- Protects the upper edge of an underground loader's rear side box where it scrapes along tunnel walls. The machine weighs 56 t empty.
- Lies on the box's steel wall. Datum: the corner where the wall's two outer faces would meet.
- Forward of it the wall is straight; steps begin 915 mm away, lower down in the wall.
- Rearward the wall turns inward by 27.6°, with an outer radius of 100 mm. It stays flat until 1,158 mm from the datum, where the next bend starts.
- The deck's top is level with the top of the zone to protect.
- The wall is also the outer wall of a diesel tank, from 830 mm forward of the corner to about 780 mm rearward. A pipe joins this tank to the one on the machine's other side.
- May stand out 25 mm at most.
- Wet, abrasive rock; knocks and long scrapes.
- One on each side of the machine, 120 a year.

The wall is the expensive part here, so I put a cheap bar in front of it that can be ground off and renewed. It is S355, 16 mm thick and 40 mm high, cut as a flat strip and bent once.

There is diesel behind that wall, and sparks or welding heat can explode a tank that holds vapour. Before a bar is ground off or a new one welded on, both tanks must be drained, cleaned and ventilated, and tested free of vapour.

The single bend has an inside radius of 100 mm, the same as the wall's outside, so the bar lies flat on both faces and can be welded along its length. It runs 830 mm forward of the corner and 1,140 mm rearward. The front end stops 85 mm short of the steps. The rear end stops 18 mm before the next bend, which saves a second bend that would have to match too.

The section is symmetrical about its middle height. Turned upside down, the same bar fits the other side of the machine, so there is one part to cut.

The part in CadQuery (millimetres):

```python
"""Rim bar, as it lies on the right side. x points right from the machine's middle, y forward from its hitch.
The brief's corner is at (1480, -4370); z = 0 is the bar's middle height, 20 below the deck's top."""

from math import atan2, cos, degrees, radians, sin
import cadquery as cq

BOX_X = 1480
BOX_KNEE = -4370
BOX_WALL_T = 25
TAIL_X = 915
TAIL_Y = -5450
BOX_BEND_R = 75


def toward(point, length, angle):
    return (point[0] + length * cos(radians(angle)), point[1] + length * sin(radians(angle)))


def heading(a, b):
    return degrees(atan2(b[1] - a[1], b[0] - a[0]))


front = -3540
length = 1140
height = 40
t = 16
radius = BOX_BEND_R + BOX_WALL_T

knee = (BOX_X, BOX_KNEE)
angle = heading(knee, (TAIL_X, TAIL_Y))
turn = angle + 90
end = toward(knee, length, angle)
outer_knee = toward(knee, t / cos(radians(turn / 2)), turn / 2)
outer_end = toward(end, t, angle + 90)

result = (
    cq.Workplane("XY")
    .polyline([(BOX_X, front), knee, end, outer_end, outer_knee, (BOX_X + t, front)])
    .close()
    .extrude(height / 2, both=True)
    .edges("|Z").edges(cq.selectors.NearestToPointSelector((*knee, 0)))
    .fillet(radius)
    .edges("|Z").edges(cq.selectors.NearestToPointSelector((*outer_knee, 0)))
    .fillet(radius + t)
)
```
